This is the desk stand of a small handheld fan. The fan's grip drops into it, must not turn there, and lifts out with one hand.

Datum: the table and the grip's upright centreline. The grip's end is an oval of 41 × 32 mm (front and back arcs R80, sides R45, corners R12), shrunk 0.6 mm all round at the foot and widening 0.6° a side upwards. Its bottom edge is rounded 3 mm, and a moulding stub up to 0.5 mm high and 3 mm wide sits in the middle of the end.

The fan weighs 115 g. Its centre of mass is 80 mm above its foot and up to 2 mm behind the centreline. It must stay up on a 10° slope. In front, a 250 g phone up to 12 mm thick stands on its long side and may lean back on the fan.

Footprint: 75 × 75 mm at most. Dry desks. 200,000 a year.

The slope sets the plate. With the grip's foot 2 mm above the table, the centre of mass is 82 mm up. The back edge lies 24 mm behind the centreline, 22 mm behind that centre, so the fan tips at about 15°, even without the stand's own weight.

The socket is 19 mm deep and follows the grip's oval and taper with 0.2 mm a side. A dimple 0.6 mm deep in its floor clears the stub.

The plate reaches 43 mm forward. That leaves 18 mm of flat floor between the collar and a lip 20 mm wide, whose two humps stand 3.3 mm high and stop the phone sliding.

I mould it in ABS. The underside is cored to leave a 1.8 mm plate and a flat rim to stand on. The collar flares 11° from a 1.3 mm rim and is still 3.5 mm thick at its heaviest, so I'd watch for sink there.

The part in FreeCAD (millimetres):

```python
"""Base."""

import FreeCAD as App
import Part
from FreeCAD import Vector
import math

AXIS_H = 124
WALL = 1.8
DRAFT, LEAST_DRAFT = 1, 0.6
GATE_ROOM = 0.6  # over the stub that a gate leaves
HANDLE_W, HANDLE_D, FACE_R, SIDE_R, CORNER_R = 41, 32, 80, 45, 12
SHOULDER = -65.5
SLEEVE_L = 56.5
BASE_W, BASE_FRONT, BASE_BACK, BASE_T, BASE_CORNERS = 65, -43, 24, 5, (20.5, 27)
SOCKET_TOP, SOCKET_RIM, SOCKET_FLARE, SOCKET_BLEND, SOCKET_PLAY = 21, 1.3, 11, 2.5, 0.2
SOCKET_FLOOR, CORE_TOP, DIMPLE_D = AXIS_H + SHOULDER - SLEEVE_L, 10, 5
STOP_W, STOP_T, HUMP_X, HUMP_H, DIP_H = 20, 2.6, 5.5, 3.3, 1.5


def lean(height, angle=LEAST_DRAFT):
    """How far a drafted wall leans over its height."""
    return abs(height) * math.tan(math.radians(angle))


def drafted(outline, grow, root, tip, angle=LEAST_DRAFT):
    """An outline extruded along Z, narrowing from root to tip."""
    wires = [outline(grow, root), outline(grow - lean(tip - root, angle), tip)]
    return Part.makeLoft(wires, True, True)


def oval(grow, z):
    """The section of the handle: four flat arcs with round corners."""
    # Centre of the corner arc, tangent inside both the face arc and the side arc
    face_y, side_x = FACE_R - HANDLE_D / 2, SIDE_R - HANDLE_W / 2
    near, far, apart = SIDE_R - CORNER_R, FACE_R - CORNER_R, math.hypot(face_y, side_x)
    t = math.acos((far**2 + apart**2 - near**2) / (2 * far * apart)) - math.atan2(side_x, face_y)
    cx, cy = far * math.sin(t), far * math.cos(t) - face_y

    # Ends and middle of the corner arc
    start, end = math.pi / 2 - t, math.atan2(cy, cx + side_x)
    r = CORNER_R + grow
    (px, py), (mx, my), (qx, qy) = [
        (cx + r * math.cos(a), cy + r * math.sin(a)) for a in (start, (start + end) / 2, end)
    ]
    x, y = HANDLE_W / 2 + grow, HANDLE_D / 2 + grow
    points = [
        Vector(u, v, z)
        for u, v in [
            (-px, py), (0, y),
            (px, py), (mx, my),
            (qx, qy), (x, 0),
            (qx, -qy), (mx, -my),
            (px, -py), (0, -y),
            (-px, -py), (-mx, -my),
            (-qx, -qy), (-x, 0),
            (-qx, qy), (-mx, my),
            (-px, py),
        ]
    ]
    return Part.Wire([Part.Arc(*points[i:i + 3]).toShape() for i in range(0, 16, 2)])


def plate_outline(grow, z):
    """The outline of the base, with wider corners at the back."""
    x, front, back = BASE_W / 2 + grow, BASE_FRONT - grow, BASE_BACK + grow
    f, b = [radius + grow for radius in BASE_CORNERS]
    m = 1 - math.sqrt(0.5)
    corners = [
        [(x - f, front), (x - m * f, front + m * f), (x, front + f)],
        [(x, back - b), (x - m * b, back - m * b), (x - b, back)],
        [(b - x, back), (m * b - x, back - m * b), (-x, back - b)],
        [(-x, front + f), (m * f - x, front + m * f), (f - x, front)],
    ]
    corners = [[Vector(u, v, z) for u, v in corner] for corner in corners]
    edges = []
    for i, corner in enumerate(corners):
        edges.append(Part.LineSegment(corners[i - 1][2], corner[0]).toShape())
        edges.append(Part.Arc(*corner).toShape())
    return Part.Wire(edges)


def base_plate(inset, height):
    """The plate of the base."""
    return drafted(plate_outline, -inset, 0, height, DRAFT)


def top_face(shape):
    """The highest face of a shape."""
    return max(shape.Faces, key=lambda f: f.CenterOfMass.z)


SOCKET_MOUTH = SOCKET_PLAY - lean(AXIS_H + SHOULDER - SOCKET_TOP)
SOCKET_FOOT = SOCKET_MOUTH + SOCKET_RIM + lean(SOCKET_TOP - BASE_T, SOCKET_FLARE)


def base_hollow():
    """The cored underside round the cup of the socket."""
    core_foot = SOCKET_FOOT + lean(WALL, SOCKET_FLARE) - 1.2
    return (
        base_plate(WALL, BASE_T - WALL)
        .fuse(drafted(oval, core_foot, BASE_T - WALL, CORE_TOP, SOCKET_FLARE))
        .cut(drafted(oval, SOCKET_MOUTH + 1.1, CORE_TOP + 0.5, SOCKET_FLOOR - 1.6, DRAFT))
    )


# The two-humped lip that keeps a phone, lying on its long side, from sliding
foot, hump = BASE_T - 1.5, BASE_T + HUMP_H
side_points = [
    Vector(-STOP_W, y, z)
    for y, z in [
        (BASE_FRONT, 0),
        (BASE_FRONT + STOP_T + lean(BASE_T, 15), 0),
        (BASE_FRONT + STOP_T - lean(BASE_T, 15), 2 * BASE_T),
        (BASE_FRONT + lean(2 * BASE_T, DRAFT), 2 * BASE_T),
    ]
]
stop_side = Part.Face(Part.makePolygon(side_points + side_points[:1])).extrude(Vector(2 * STOP_W, 0, 0))

crest_points = [
    Vector(x, BASE_FRONT - 1, z)
    for x, z in [(-STOP_W / 2, foot), (-HUMP_X, hump), (0, BASE_T + DIP_H), (HUMP_X, hump), (STOP_W / 2, foot)]
]
crest = Part.BSplineCurve()
crest.interpolate(
    Points=crest_points,
    Tangents=[Vector(x, 0, z) for x, z in [(0.25, 1), (1, 0), (1, 0), (1, 0), (0.25, -1)]],
    TangentFlags=[True] * 5,
)
stop_wire = Part.Wire([crest.toShape(), Part.LineSegment(crest_points[-1], crest_points[0]).toShape()])
stop = Part.Face(stop_wire).extrude(Vector(0, STOP_T + 2, 0)).common(stop_side)
# Both edges of the crest are longer than the straight foot
stop = stop.makeFillet(0.6, [e for e in stop.Edges if e.Length > STOP_W + 1])

base = base_plate(0, BASE_T)
base = base.makeFillet(1.2, top_face(base).Edges)
base = base.fuse(drafted(oval, SOCKET_FOOT, BASE_T, SOCKET_TOP, SOCKET_FLARE))
plate_top = next(f for f in base.Faces if abs(f.CenterOfMass.z - BASE_T) < 1e-4)
base = base.makeFillet(SOCKET_BLEND, min(plate_top.Wires, key=lambda w: w.Length).Edges)
base = base.cut(drafted(oval, SOCKET_MOUTH, SOCKET_TOP, SOCKET_FLOOR))
base = base.makeFillet(0.5, top_face(base).Edges)
base = base.fuse(stop).removeSplitter().cut(base_hollow())

# A dimple in the socket's floor takes the stub of the sleeve's gate
dimple = Part.makeCone(
    DIMPLE_D / 2, DIMPLE_D / 2 + 3 * GATE_ROOM, GATE_ROOM, Vector(0, 0, SOCKET_FLOOR - GATE_ROOM)
)
result = base.cut(dimple).removeSplitter()
Part.show(result)
```
